- A fixed post to which the tension spring of a cutting wire is hooked.
- It stands square on a metal plate and is held by an M6 screw from behind, which reaches 6 mm past the plate's front face.
- The spring must pull in a plane 14 mm ahead of that face, so that the wire runs true into a pulley below.
- Spring hook: 1.1 mm wire, bent to an eye of 7.8 mm inside. It can be opened to hook it on.
- Pull: 9 to 26 N in use, 45 N at worst, square to the post.
- The hook rocks a little as the spring works, and must not slip off when the wire breaks and the spring jumps.
- 200 a year, indoors.

The hook needs a fixed place, so the post gets a groove 2 mm wide with its middle 14 mm from the plate. The 1.1 mm wire has room to rock there. The groove's root is 7.7 mm, just inside the 7.8 mm eye.

In front of the groove the post widens to a 20 mm head, 3 mm thick. A spring that jumps when the wire breaks then stays on.

The foot is 12 mm thick. At worst 45 N x 14 mm = 0.63 N m tips it, which the M6 screw resists with about 115 N on a 5.5 mm lever, since the foot's rim is chamfered by 0.5 mm. The thread is 8 mm deep, and its drilled hole ends 2 mm below the groove, so the narrow neck is solid.

All of it is round, so it is turned from 6061 bar, grooved, tapped and tumbled.

The part in CadQuery (millimetres):

```python
"""Spring anchor. Z = 0 is the plate's front face, and Z points ahead, out of the plate."""

import cadquery as cq

PITCH = {3: 0.5, 4: 0.7, 5: 0.8, 6: 1, 8: 1.25, 12: 1.75}
LEAD_IN = 0.5
WIRE_OFF = 14
ANCHOR_D, ANCHOR_L, ANCHOR_ROOT, ANCHOR_HEAD, GROOVE_W = 12, 18, 7.7, 20, 2
THREAD_D, THREAD_L = 6, 8

# Shank, wire groove and head
piece = (
    cq.Workplane("XY")
    .circle(ANCHOR_D / 2)
    .extrude(WIRE_OFF - GROOVE_W / 2)
    .faces(">Z")
    .workplane()
    .circle(ANCHOR_ROOT / 2)
    .extrude(GROOVE_W)
    .faces(">Z")
    .workplane()
    .circle(ANCHOR_HEAD / 2)
    .extrude(ANCHOR_L - WIRE_OFF - GROOVE_W / 2)
    .faces("<Z or >Z")
    .edges()
    .chamfer(LEAD_IN)
)

# Tapped holes are drilled three pitches past their thread.
result = (
    piece.copyWorkplane(cq.Workplane("XY"))
    .circle(THREAD_D / 2)
    .cutBlind(THREAD_L)
    .copyWorkplane(cq.Workplane("XY"))
    .circle((THREAD_D - PITCH[THREAD_D]) / 2)
    .cutBlind(THREAD_L + 3 * PITCH[THREAD_D])
)
```
